Spinning at 3,500 rpm over glowing tubes, this dish melts 10 g of sugar (about 12 cm³) at up to 186 °C and lets it out all round through a slit of 0.1 to 0.3 mm under a lid; 100,000 are made a year, heights are from the table and radii from the spindle axis. It is clamped between 15 mm washers with its middle at heights 135.5 to 136.5, on a 5.2 mm key with flats 4.2 mm apart, and the lid is a flat ring out to radius 54 with its underside at height 144.4, held by three 3 mm rivets on radius 49.5. A fixed guard below reaches height 122.5, and the dish must take up radiant heat from underneath.

Heat has to spread quickly through a light piece, which suits aluminium: 3003-H14, 1 mm thick, drawn from a round blank. All holes are pierced at one stroke, for balance. The underside is painted black to take up the glow.

The middle stands 5.5 mm above the floor, so melt doesn't run into the shaft hole at rest. Round it lies a flat floor from radius 20 to 35, which alone holds π(35² − 20²) × 13.2 = 34 cm³ up to the rim. Its underside, at height 130, clears the guard by 7.5 mm. A wall sloping at 56° then lets the melt climb to the flat rim under the lid.

Twelve coined seats, 0.2 mm high, set the slit. Three carry the rivets, and between them about three quarters of the rim stays open. The edge, at radius 56.5, turns up just outside the lid.

The model, in FreeCAD:

```python
"""Dish."""

import math
import FreeCAD as App
import Part
from FreeCAD import Vector

HEIGHT = 180
DISH_T, LID_T, MELT_GAP, GAP_SEATS = 1, 0.6, 0.2, 12
LID_Z = 145
LID_R = 54
RIVET_R = 49.5
RIVET_ANGLES = (10, 130, 250)
RIVET_HOLE = 3.2
DISH_R, DISH_Z, DISH_BOSS_Z, DISH_RIM_Z = 56.5, 130, 136.5, LID_Z - LID_T - MELT_GAP
DISH_LINE = [(0, DISH_BOSS_Z - DISH_T / 2), (10, DISH_BOSS_Z - DISH_T / 2), (20, DISH_Z + DISH_T / 2), (35, DISH_Z + DISH_T / 2),
             (44, DISH_RIM_Z - DISH_T / 2), (LID_R + 0.7, DISH_RIM_Z - DISH_T / 2), (DISH_R + 2, LID_Z + 1.5)]
KEY_D = 5.2
KEY_FLATS = 4.2


def side(line, d, radius):
    """The left side of a wall, d from its middle line: start, arcs (start, middle, end) and end."""
    points = [Vector(r, 0, z) for r, z in line]
    ways = [(b - a).normalize() for a, b in zip(points, points[1:])]
    normals = [Vector(-w.z, 0, w.x) for w in ways]
    arcs = []
    for i, p in enumerate(points[1:-1]):
        m, n = normals[i], normals[i + 1]
        middle = (m + n).normalize()
        r = math.copysign(radius, ways[i + 1].cross(ways[i]).y)  # positive where the line turns left
        centre = p + middle * (r / middle.dot(m))
        arcs.append([centre - k * (r - d) for k in (m, middle, n)])
    start = points[0] + normals[0] * d
    end = points[-1] + normals[-1] * d
    return start, arcs, end


def strip(line, t, radius):
    """The section of a wall t thick along a middle line with rounded corners."""
    top = side(line, t / 2, radius)
    low = side(line[::-1], t / 2, radius)
    edges = []
    at = low[2]
    for first, arcs, last in (top, low):
        edges.append(Part.LineSegment(at, first).toShape())
        at = first
        for start, middle, end in arcs:
            edges.append(Part.LineSegment(at, start).toShape())
            edges.append(Part.Arc(start, middle, end).toShape())
            at = end
        edges.append(Part.LineSegment(at, last).toShape())
        at = last
    return Part.Face(Part.Wire(edges))


def spun(line, t, radius):
    """A round wall t thick, from its middle line (r, z)."""
    return strip(line, t, radius).revolve(Vector(0, 0, 0), Vector(0, 0, 1), 360)


def polar(r, angles):
    return [(r * math.cos(math.radians(a)), r * math.sin(math.radians(a))) for a in angles]


def seats(z):
    angles = [RIVET_ANGLES[0] + i * 360 / GAP_SEATS for i in range(GAP_SEATS)]
    return [Part.makeCone(3.6, 3, MELT_GAP, Vector(x, y, z)) for x, y in polar(RIVET_R, angles)]


def dish_form():
    # coined seats that hold the melt gap
    return (
        spun(DISH_LINE, DISH_T, 2.5 * DISH_T)
        .fuse(seats(DISH_RIM_Z))
        .cut(seats(DISH_RIM_Z - DISH_T))
    )


def two_flats(d, across, height):
    """A round bar with two flats that face along x."""
    bar = Part.makeCylinder(d / 2, height, Vector(0, 0, DISH_Z))
    return bar.common(Part.makeBox(across, 2 * d, height, Vector(-across / 2, -d, DISH_Z)))


rivet_holes = [
    Part.makeCylinder(RIVET_HOLE / 2, LID_Z - DISH_Z, Vector(x, y, DISH_Z))
    for x, y in polar(RIVET_R, RIVET_ANGLES)
]

dish = (
    dish_form()
    .common(Part.makeCylinder(DISH_R, HEIGHT))
    .cut(two_flats(KEY_D + 0.1, KEY_FLATS + 0.1, LID_Z - DISH_Z))
    .cut(rivet_holes)
    .removeSplitter()
)

result = dish
Part.show(result)
```
